- It closes the rear of a vane motor, holds the rotor's rear bearing and lets air in and out.
- Datum: the cylinder's rear face. Angles run anticlockwise from the right, seen from behind; the rotor turns clockwise.
- Cylinder bore: 14 mm, 0.9 mm off the axis towards 90 degrees. Supply enters at 215 degrees; exhaust leaves round 0 degrees.
- Rotor: 12.1 mm across, 0.02 mm from the datum, with a 5.7 mm shaft. Plastic vanes rub on the plate.
- Bearing: 4 x 9 x 4 mm, outer ring from 1.2 mm behind the datum. A wave washer, 0.8 mm high, pushes it forward with 10 N from the cap behind the plate.
- Gasket at the cap: 3 mm holes at 7 mm radius, at 0, 35, 145, 180, 215 and 325 degrees.
- A 1.5 mm pin passes through, 8 mm off the axis at 270 degrees.
- Housing bore 19 mm. Oiled air, 5 bar.
- 1,500 a year.

Vane ends rub on this plate and the rotor passes 0.02 mm from it, so the face must be hard and flat. I turn it from nitriding steel, nitride it and grind both faces. The outside is 18.98 mm, which centres it in the housing.

Bearing and washer set the thickness: 1.2 + 4 + 0.8 = 6 mm. The web towards the rotor is 1 mm thick, so the bearing's outer ring stays 0.2 mm off it. If it touched, the web would take the washer's push instead of the rotor. The shaft passes a 5.8 mm hole with 0.05 mm all round, which limits the leak.

Supply gets one 3 mm hole, at 215 degrees. Holes at 180 and 145 degrees would keep feeding a chamber that should be closed and expanding. The exhaust has expanded, so it gets all three holes on its side. Each hole has about 1 mm of metal towards the bearing pocket and the outside. A 1.6 mm hole takes the pin.

CAD program (FreeCAD, mm):

```python
"""Rear plate."""

import math

import FreeCAD as App
import Part
from FreeCAD import Vector

EDGE, BREAK = 0.3, 0.15  # chamfers, broken edges
PILOT_PLAY = 0.02
FRONT_BEARING = (6, 13, 5)  # 686
REAR_BEARING = (4, 9, 4)  # 684
ROTOR_WAVE = (8.8, 7.2, 0.15, 0.8)  # 1.1 high when free
NOSE_L = 24.5
SPIGOT_L = 9
TAIL_BEARING_SINK = 1
STACK_D = 19
COVER_H = 2
COVER_GAP = 0.3
LOCK_NUT_L = 3.5
GEAR_W = 6
GEAR_FLOAT = 0.1
CARRIER_T = 5
CARRIER_COLLAR_L = 0.5
HUB_L = 9.5
HUB_GAP = 0.5
THRUST_L = 4
CYLINDER_L = 24
WEB = 1
REAR_HOLE_D = 5.8
REAR_FLOAT = 0.2
PORT_D = 3
PORT_R = 7
INLET_ANGLE = 215
EXHAUST_ANGLES = (-35, 0, 35)
PIN_R = 8
PIN_HOLE_D = 1.6
NOSE_X = COVER_H + COVER_GAP
SEAM_X = NOSE_X + NOSE_L
LOCK_NUT_X = SEAM_X + SPIGOT_L - TAIL_BEARING_SINK
TANG_X = LOCK_NUT_X + LOCK_NUT_L
CARRIER_X = TANG_X + HUB_GAP
RING_X = CARRIER_X + HUB_L
PLANET_X = RING_X + CARRIER_COLLAR_L + CARRIER_T + GEAR_FLOAT
THRUST_X = PLANET_X + GEAR_W + GEAR_FLOAT
FRONT_PLATE_X = THRUST_X + THRUST_L
CYLINDER_X = FRONT_PLATE_X + FRONT_BEARING[2] + WEB
REAR_PLATE_X = CYLINDER_X + CYLINDER_L
REAR_BEARING_X = REAR_PLATE_X + WEB + REAR_FLOAT
ROTOR_WAVE_X = REAR_BEARING_X + REAR_BEARING[2]
GASKET_X = ROTOR_WAVE_X + ROTOR_WAVE[3]


def steps(z, *lands):
    """A stepped profile that starts at z; each land is (diameter, z of its end)."""
    points = []
    for d, end in lands:
        points += [(d, z), (d, end)]
        z = end
    return points


def chamfered(profile, front=EDGE, rear=EDGE):
    """The profile with its two ends chamfered; negative sizes for a bore."""
    (d0, z0), *middle, (d1, z1) = profile
    start = [(d0 - 2 * front, z0)] * bool(front) + [(d0, z0 + abs(front))]
    return start + middle + [(d1, z1 - abs(rear))] + [(d1 - 2 * rear, z1)] * bool(rear)


def half_section(outside, inside):
    points = [Vector(d / 2, 0, z) for d, z in inside + outside[::-1]]
    return Part.Face(Part.makePolygon(points + points[:1]))


def polar(r, angle):
    return r * math.cos(math.radians(angle)), r * math.sin(math.radians(angle))


PILOT_D = STACK_D - PILOT_PLAY  # the plate's outside, just under the housing bore
REAR_PLATE_L = GASKET_X - REAR_PLATE_X
REAR_PLATE_OUT = chamfered(steps(0, (PILOT_D, REAR_PLATE_L)), BREAK, 0)
REAR_PLATE_IN = chamfered(steps(0, (REAR_HOLE_D, WEB), (REAR_BEARING[1], REAR_PLATE_L)), 0, -BREAK)
PORTS = [polar(PORT_R, a) for a in (INLET_ANGLE, *EXHAUST_ANGLES)]

plate = half_section(REAR_PLATE_OUT, REAR_PLATE_IN).revolve(Vector(0, 0, 0), Vector(0, 0, 1), 360)
holes = [Part.makeCylinder(PORT_D / 2, REAR_PLATE_L + 2, Vector(x, y, -1)) for x, y in PORTS]
holes.append(Part.makeCylinder(PIN_HOLE_D / 2, REAR_PLATE_L + 2, Vector(0, -PIN_R, -1)))

result = plate.cut(holes)
Part.show(result)
```
